- Holds the outer ring of a servo motor's front bearing in its shield against 98 N along the shaft.
- Datum: the shield's hub face, z = 0, with the rotor on the positive side.
- Bearing: 62 mm outside, its rear face at z 1.65. The inner ring and the shaft's 39 mm collar turn.
- Three M2.5 screws come through the shield from the front, on a 78 mm circle at 90, 210 and 330 degrees, and reach z 3.15.
- A 3 mm pin stands 2.5 mm out of the shield on the same circle, at 270 degrees.
- Resin round the winding begins at z 3.65.
- The part lies loose on the bearing while the rotor, 69.6 mm across, is lowered in. The fitter must still be able to turn it by hand until it lines up.
- 20,000 a year; dry and greasy, up to 100 C.

With the screws coming from the front, this plate has to be the nut. I blank it from 3 mm DC01 and tap it M2.5 right through: almost seven pitches, plenty for a third of 98 N each. The screws end flush with its back, 0.5 mm short of the resin.

A recess of 62.1 mm, 1.5 mm deep, drops over the bearing and centres the plate. Its floor meets the outer ring while the plate is still 0.15 mm off the hub, so the screws squeeze the bearing and not the shield. The 54 mm hole stays clear of the turning inner ring and passes the shaft's collar.

The body is 72 mm across, with four lobes of 5.5 mm radius for the three threads and the pin's 3.3 mm hole. They reach 44.5 mm from the axis, almost 10 mm past the rotor, so fingers can turn the plate until the pin drops in.

CAD program (FreeCAD, mm):

```python
"""Bearing retainer. Its lobes stand out past the rotor, to be gripped and turned until the shield's pin drops in.

Here z = 0 is the plate's front face, which sits 0.15 mm off the shield's hub face, on the rotor's side.
"""

import math
import FreeCAD as App
import Part
from FreeCAD import Vector

LEAD_IN = 0.5
RETAINER_PCD = 78
RETAINER_FIRST = 90
RETAINER_THREAD = 2.5
RETAINER_T, RETAINER_OD, RETAINER_ID, RETAINER_LOBE_R = 3, 72, 54, 5.5
RETAINER_RECESS, RETAINER_PLAY = 1.5, 0.1  # the recess only centres it on the bearing, whose seat is in the shield
CLOCK_HOLE = 3.3
FRONT_BEARING = (30, 62, 16, 9.5, 9)


def polar(radius, angle):
    return Vector(radius * math.cos(math.radians(angle)), radius * math.sin(math.radians(angle)), 0)


def circle_of(diameter, count, first=0):
    return [polar(diameter / 2, first + 360 / count * k) for k in range(count)]


RETAINER_SCREWS = circle_of(RETAINER_PCD, 3, RETAINER_FIRST)
CLOCK_PIN = polar(RETAINER_PCD / 2, RETAINER_FIRST + 180)

RECESS_R = (FRONT_BEARING[1] + RETAINER_PLAY) / 2
RETAINER_SEAT = [(RECESS_R + LEAD_IN, 0), (RECESS_R, LEAD_IN), (RECESS_R, RETAINER_RECESS), (RETAINER_ID / 2, RETAINER_RECESS)]


def retainer_face():
    """The disc and its lobes, with a fillet of the lobes' own radius on each side of every lobe."""
    lobes = [*RETAINER_SCREWS, CLOCK_PIN]
    angles = sorted(math.degrees(math.atan2(p.y, p.x)) for p in lobes)
    disc_r, lobe_at, r = RETAINER_OD / 2, RETAINER_PCD / 2, RETAINER_LOBE_R
    fillet_at = disc_r + r
    # angle at the disc's centre between a lobe and the centre of its fillet
    spread = math.degrees(math.acos((fillet_at**2 + lobe_at**2 - (2 * r)**2) / (2 * fillet_at * lobe_at)))

    def fillet_points(angle, side):
        """Start on the disc, middle, and end on the lobe."""
        centre = polar(fillet_at, angle + side * spread)
        on_disc = polar(disc_r, angle + side * spread)
        on_lobe = (centre + polar(lobe_at, angle)) * 0.5
        towards = (on_disc - centre) + (on_lobe - centre)
        return on_disc, centre + towards * (r / towards.Length), on_lobe

    edges = []
    for angle, following in zip(angles, angles[1:] + [angles[0] + 360]):
        disc_1, middle_1, lobe_1 = fillet_points(angle, -1)
        disc_2, middle_2, lobe_2 = fillet_points(angle, 1)
        next_disc = fillet_points(following, -1)[0]
        edges += [
            Part.Arc(disc_1, middle_1, lobe_1).toShape(),
            Part.Arc(lobe_1, polar(lobe_at + r, angle), lobe_2).toShape(),
            Part.Arc(lobe_2, middle_2, disc_2).toShape(),
            Part.Arc(disc_2, polar(disc_r, (angle + following) / 2), next_disc).toShape(),
        ]
    return Part.Face(Part.Wire(edges))


plate = retainer_face().extrude(Vector(0, 0, RETAINER_T))

# the recess and the bore, as one profile of (radius, z)
profile = [*RETAINER_SEAT, (RETAINER_ID / 2, RETAINER_T), (0, RETAINER_T), (0, 0)]
points = [Vector(radius, 0, z) for radius, z in profile]
bore = Part.Face(Part.makePolygon(points + points[:1])).revolve(Vector(0, 0, 0), Vector(0, 0, 1), 360)
plate = plate.cut(bore)

for p in RETAINER_SCREWS:
    plate = plate.cut(Part.makeCylinder(RETAINER_THREAD / 2, RETAINER_T + 2, p - Vector(0, 0, 1)))
plate = plate.cut(Part.makeCylinder(CLOCK_HOLE / 2, RETAINER_T + 2, CLOCK_PIN - Vector(0, 0, 1)))

result = plate
Part.show(result)
```
